This lid closes a toy robot's right shoulder pod inboard and hangs it on the shoulder (0.22 N·m; 100,000 a year). From the shoulder axis (x rearward, z up) and the pod's seam (y outboard), in mm, the pod's edge runs through x/z −46.8/−4.5, −46.3/7.5, −42.8/17, −33.5/22.7, −17/26.4, −1/26.8 and 19/21.3, with its foot at z −11.5 (the lid's lies 1 lower, over the trim lip's edge), and its 5.4 screw bosses end at y 2.2, at −29.4/11.7, 1.8/15 and −33/−4.5. The shoulder is a cup, x −13.5 to 10, z ±8.5, corners 8.4, wall 1.8, rim at y −2.3 and floor at −5.9, whose central screw boss ends at y −3.8; outboard, an arm carrier passes at y 0.1 and needs end stops for 19 of rearward travel in its pocket, x −24 to −1.5, z −5 to 4.5, 3.3 deep, and a trim lip brings a 2.15 eye at 12.5/−9.6, y 0.4 to 2.9, and a 5.65 eye round the boss at −33/−4.5, y 3.1 to 5.1, for the lid to clamp. All screws are 2.6 x 8, with heads 2.15 high.

A single screw on the shoulder's axis would let the pod turn on it, so the lid carries the click torque by shape. A hollow oval spigot, 3.3 mm high with a 1.4 mm wall, fills the cup, and the screw only holds it there.

That screw is driven from the pod's side, where the arm carrier passes. Its seat lies 2.4 mm under the seam, so the 2.15 mm head stays below the carrier. The other three screws sit in wells from the inboard face, each with a collar round the pod's boss; the lowest collar, which ends at y 3.1, also clamps the lip's eye.

One block, 3.4 mm long and 2.8 mm high, stands in the carrier's 22.5 mm pocket and stops it at both ends: 22.5 − 3.4 leaves 19.1 mm. A 2 mm peg carries the lip's eye. The plate is 2.3 mm thick with a rounded inboard edge, and all of it is one ABS moulding.

CAD program (CadQuery, mm):

```python
"""Right pod lid, in the car's frame: the shoulder axis lies at x 53, z 18.5, and the pod's seam at y 29."""

from math import copysign, radians, sqrt, tan
import cadquery as cq

WALL = 1.8
DRAFT = 1
RIB_DRAFT = 0.7
CLEAR_D = 2.9
BOSS_D = 5.4
WELL_D = 5.4
TUBE_D = 8
SCREW_FLOOR = 1.4
COLLAR = 0.9
AXLE_Z = 18.5
SILL_TOP = 7
SHOULDER_X = 53
SHOULDER_CAP, SHOULDER_SEAT = (-13.5, 10, 17, 8.4), 26.6  # cap: ends in x, height, corner radius
POD_EDGE = [(6.3, 2), (6.2, 14), (6.7, 26), (10.2, 35.5), (19.5, 41.2), (36, 44.9), (52, 45.3), (72, 39.8), (72, 2)]
POD_SEAM = 29
POD_INNER = 26.7
POD_SEAT = 29.8
POD_SCREWS = [(23.6, 30.2), (54.8, 33.5), (20, 14)]
LID_PEG = (65.5, 8.9, 2)
SPREAD_X = 57.5


def inset(shape, by):
    """The clockwise shape made smaller all round, but its closing edge stays."""
    points, out = [cq.Vector(u, v) for u, v in shape], []
    for k, p in enumerate(points):
        a = (p - points[k - 1]).normalized()
        b = (points[(k + 1) % len(points)] - p).normalized()
        before = by if k > 0 else 0
        after = by if k < len(points) - 1 else 0
        p = p + (a * after - b * before) * (1 / a.cross(b).z)
        out.append((p.x, p.y))
    return out


def pod_contour(level, by):
    """The pod's outline at that level: a spline over the top, straight at the front and the foot."""
    points = inset(POD_EDGE, by)
    curve = points[:-1]
    steps = [0]
    for (u0, v0), (u1, v1) in zip(curve, curve[1:]):
        steps.append(steps[-1] + sqrt(sqrt((u1 - u0) ** 2 + (v1 - v0) ** 2)))
    return (
        cq.Workplane("XZ", origin=(0, level, 0))
        .spline(curve, parameters=[s / steps[-1] for s in steps])
        .lineTo(*points[-1])
        .close()
        .val()
    )


def rounded(width, height, radius):
    return cq.Sketch().rect(width, height).vertices().fillet(radius)


def turned(*profile):
    """A profile of (radius, y) points turned about the y axis."""
    return cq.Workplane("XY").polyline(profile).close().revolve(360, (0, 0, 0), (0, 1, 0))


def screw_wells(body, face, seat, mouth, spots):
    """Wells from the mouth down to the screws' seats; each has a collar that takes the boss of the other half."""
    way = copysign(1, seat - face)
    tip = seat + way * SCREW_FLOOR
    end, root = tip + way * COLLAR, face + way * 0.9
    below = tip + way * 2 * COLLAR
    slope = tan(radians(RIB_DRAFT))
    tube = turned(
        (0, end),
        (TUBE_D / 2, end),
        (TUBE_D / 2 + abs(root - end) * slope, root),
        (0, root),
    )
    bore = turned(
        (0, mouth),
        (WELL_D / 2 + abs(mouth - seat) * slope, mouth),
        (WELL_D / 2, seat),
        (CLEAR_D / 2, seat),
        (CLEAR_D / 2, tip),
        (BOSS_D / 2 + 0.1, tip),
        (BOSS_D / 2 + 0.1 + 2 * COLLAR * tan(radians(5)), below),
        (0, below),
    )
    for x, z in spots:
        body = body.union(tube.translate((x, 0, z))).cut(bore.translate((x, 0, z)))
    return body


def make_right_pod_lid():
    sections = [(0, 0), (0.9, 0.15), (1.7, 0.6), (POD_SEAM - POD_INNER, 1.5)]
    hull = cq.Solid.makeLoft([pod_contour(POD_SEAM - depth, by) for depth, by in sections])
    lid = cq.Workplane(obj=hull).intersect(
        cq.Workplane("XY").box(80, 35, 61 - SILL_TOP, centered=False).translate((0, 20, SILL_TOP - 1))
    )
    lid = screw_wells(lid, POD_INNER, POD_SEAT, POD_INNER - 1, POD_SCREWS)

    # oval spigot and screw well of the shoulder, stop of the arm carrier, peg of the lip
    u0, u1, height, radius = SHOULDER_CAP
    outer = WALL + 0.05
    inner = outer + 1.4
    spigot_plane = cq.Workplane("XZ", origin=(SHOULDER_X + (u0 + u1) / 2, POD_INNER, AXLE_Z))
    spigot = spigot_plane.placeSketch(
        rounded(u1 - u0 - 2 * outer, height - 2 * outer, radius - outer)
    ).extrude(3.3, taper=2)
    hollow = spigot_plane.placeSketch(
        rounded(u1 - u0 - 2 * inner, height - 2 * inner, radius - inner)
    ).extrude(4, combine=False, taper=-DRAFT)
    lid = lid.union(spigot).cut(hollow)

    stop = (
        cq.Workplane("ZX", origin=(SPREAD_X - 7.75, POD_SEAM - 0.5, AXLE_Z))
        .placeSketch(rounded(8.4, 3.4, 0.6))
        .extrude(3.3, taper=DRAFT)
    )
    lid = lid.union(stop)
    lid = screw_wells(lid, POD_SEAM, SHOULDER_SEAT, POD_SEAM + 3, [(SHOULDER_X, AXLE_Z)])

    x, z, diameter = LID_PEG
    peg = cq.Workplane("ZX", origin=(x, POD_SEAM - 0.5, z)).circle(diameter / 2).extrude(3.5)
    return lid.union(peg)


result = make_right_pod_lid()
```
